- Underside skin of a drone's centre wing, between the body's wing stub and the port boom.
- Datum: the chord plane; distances outboard from the inboard rib's middle, and aft from the nose at the outboard end.
- Inboard rib: nose at -30 mm, tail at 560, 72 mm deep.
- Outboard rib, 430 mm further out: nose at 0, tail at 520, 48 mm deep. Both are deepest at 30% of the chord.
- The ribs are 4 mm thick, and the next skins share them.
- Behind the skin: 6 mm of rigid foam, glued on. It is cut away over a 40 mm circle round the lamp, up to the spar.
- Glass tape, 0.2 mm thick, is glued inside the seams. It laps 12.5 mm of the skin at nose, tail and both ends, and folds up onto the ribs.
- A 49 mm spar runs at 150 mm aft, its axis 12 mm above the chord plane.
- The skin carries a position lamp on a 9 mm long M6 stud, facing down.
- Twist from the boom, 270 N m, gives about 3.7 N/mm of shear.
- 60 a year, -10 to 40 °C.

Shear of 3.7 N/mm in a 0.8 mm skin is only 4.6 MPa. Strength is not the problem; buckling is, and the foam behind deals with that. Round the lamp, where the foam is cut away, the bare sheet spans only 40 mm and buckles at about 9.3 x 0.9 x 2200 MPa x (0.8 / 40)² = 7.4 MPa. So a cheap sheet will do: ABS, thermoformed over a plug. The underside alone has no undercut and lifts straight off.

The skin stops 0.3 mm short of each rib's middle. That leaves 1.7 mm of glue land on each rib and an even seam to the next skin.

The lamp needs one 6.5 mm hole. It sits 270 mm outboard, on the line where the section is deepest. The surface is level fore and aft there and rises 3° outboard, so the lamp points down with a lean of 3° outboard. The skin lies 57 mm under the chord plane at that point and the spar's underside 12.5 mm, which leaves over 40 mm for the stud, its nut and the lead.

The model, in build123d:

```python
"""Inner lower port. X runs outboard from the aircraft's middle, with the inboard rib at X = 465; Y runs aft, and Z up from the chord plane."""

import math
from bisect import bisect
from functools import cache
from itertools import accumulate
from build123d import *

SIDES = (1, -1)  # port, starboard
SKIN = 0.8
SEAM = 0.3
CLEAR = {3: 3.4, 4: 4.5, 5: 5.5, 6: 6.6, 8: 9}
WEDGE, DROOP = 8.4, 4.4
UP, LOW = WEDGE + DROOP, WEDGE - DROOP
BOOM_X = 960
SADDLE_HALF = 65
STUB_X = 465
STUB = [(150, -140, 597, 90, 86, 17, 13), (195, -106, 591, 81, 86, 16, 12), (245, -75, 583, 76, 86, 15, 11), (295, -55, 576, 74, 83, 14.5, 10),
        (350, -42, 570, 73, 78, 14, 9), (405, -35, 565, 72, 75, 14, 8.5), (STUB_X, -30, 560, 72, 72, 14, 8)]
WING_TE = 520  # trailing edge at the boom
SADDLE_SECTION = (0, WING_TE, 65, 48, UP, LOW)
INNER = [STUB[-1], (BOOM_X - SADDLE_HALF, *SADDLE_SECTION)]
LAMP_X = 735
SEAM_SCREWS = ((390, 75, 1), (435, 130, -1), (505, 75, 1))


def sin(angle):
    return math.sin(math.radians(angle))


def cos(angle):
    return math.cos(math.radians(angle))


def between(rows, x):
    """The row at x, on straight lines between the rows."""
    k = min(max(bisect([r[0] for r in rows], x), 1), len(rows) - 1)
    a, b = rows[k - 1], rows[k]
    return tuple(p + (q - p) * (x - a[0]) / (b[0] - a[0]) for p, q in zip(a, b))


def even(rows, count):
    """Rows at even steps, on curves that pass through the given ones and never overshoot them."""
    steps = [math.hypot(b[0] - a[0], max(abs(v - u) for u, v in zip(a[1:], b[1:]))) for a, b in zip(rows, rows[1:])]
    rates = [[(v - u) / h for u, v in zip(a, b)] for a, b, h in zip(rows, rows[1:], steps)]
    slopes = [rates[0], *([2 * p * q / (p + q) if p * q > 0 else 0 for p, q in zip(a, b)] for a, b in zip(rates, rates[1:])), rates[-1]]
    run, out = [0, *accumulate(steps)], []
    for i in range(count):
        s = i * run[-1] / (count - 1)
        k = min(bisect(run, s), len(steps)) - 1
        t, h = (s - run[k]) / steps[k], steps[k]
        out.append(tuple((1 + 2 * t) * (1 - t) ** 2 * a + t * (1 - t) ** 2 * h * p + t * t * (3 - 2 * t) * b + t * t * (t - 1) * h * q
                         for a, b, p, q in zip(rows[k], rows[k + 1], slopes[k], slopes[k + 1])))
    return out


def surface(le, te, high, angle, wall, short=0):
    """One side of an aerofoil in the XY plane, X along the chord; high is negative for the underside."""
    side, chord, slope = math.copysign(1, high), te - le, math.tan(math.radians(angle))
    top, crest, knee = abs(high) - wall, le + 0.3 * chord, te - min(110, 0.38 * chord)
    level = lambda y: (te - y) * slope - wall / cos(angle)
    end, run = te - (short or wall / sin(angle)), knee - crest
    at = lambda y, z: Vector(y, side * z)
    return [Edge.make_bezier(at(le + wall, 0), at(le + wall, 0.55 * top), at(le + 0.12 * chord + wall / 2, top), at(crest, top)),
            Edge.make_bezier(at(crest, top), at(crest + 0.4 * run, top), at(knee - 0.3 * run, level(knee - 0.3 * run)), at(knee, level(knee))),
            Edge.make_line(at(knee, level(knee)), at(end, level(end)))]


def side_of(row, side):
    return row[1], row[2], row[3] if side > 0 else -row[4], row[5] if side > 0 else row[6]


def skin_section(row, side, walls):
    outer, inner = (surface(*side_of(row, side), wall) for wall in walls)
    rims = [Edge.make_line(outer[2] @ 1, inner[2] @ 1), Edge.make_line(inner[0] @ 0, outer[0] @ 0)]
    return Plane.YZ.offset(row[0]) * Wire([*outer, rims[0], *inner[::-1], rims[1]])


def less_seams(rows):
    return [between(rows, rows[0][0] + SEAM), *rows[1:-1], between(rows, rows[-1][0] - SEAM)]


def panel_skin(rows, side, walls=(0, SKIN)):
    """The upper or lower skin of a panel, less half a seam at each end."""
    return Solid.make_loft([skin_section(row, side, walls) for row in less_seams(rows)], ruled=len(rows) == 2)


def bore(start, way, d, depth):
    return Solid.make_cylinder(d / 2, depth, Plane(start, z_dir=way))


def screw_holes(spots):
    return [bore(point + way * 4, -way, CLEAR[3], 8) for point, way in spots]


STUB_ROWS = even(STUB, 16)


def crest(rows, x, side):
    row = between(rows, x)
    return Vector(x, row[1] + 0.3 * (row[2] - row[1]), side_of(row, side)[2])


@cache
def seam_screws(stub, sides=SIDES):
    """Points and outward normals on the port stub, or on the inner wing."""
    hits = [(side, max(panel_skin(STUB_ROWS if stub else INNER, side).find_intersection_points(Axis((x, y, 0), (0, 0, 1))), key=lambda hit: side * hit[0].Z))
            for x, y, side in SEAM_SCREWS if (x < STUB_X) == stub and side in sides]
    return [(point, normal * math.copysign(1, side * normal.Z)) for side, (point, normal) in hits]


def lamp_seat():
    """Point and outward normal under the port inner wing."""
    a, b = crest(INNER, LAMP_X, -1), crest(INNER, LAMP_X + 1, -1)
    return a, Vector(b.Z - a.Z, 0, -1).normalized()


@cache
def inner_skin(side):
    with BuildPart() as part:
        add(panel_skin(INNER, side))
        if side < 0:
            point, way = lamp_seat()
            add(bore(point + way * 5, -way, 6.5, 10), mode=Mode.SUBTRACT)
        else:
            add(screw_holes(seam_screws(False)), mode=Mode.SUBTRACT)
    return part.part


result = inner_skin(-1)
```
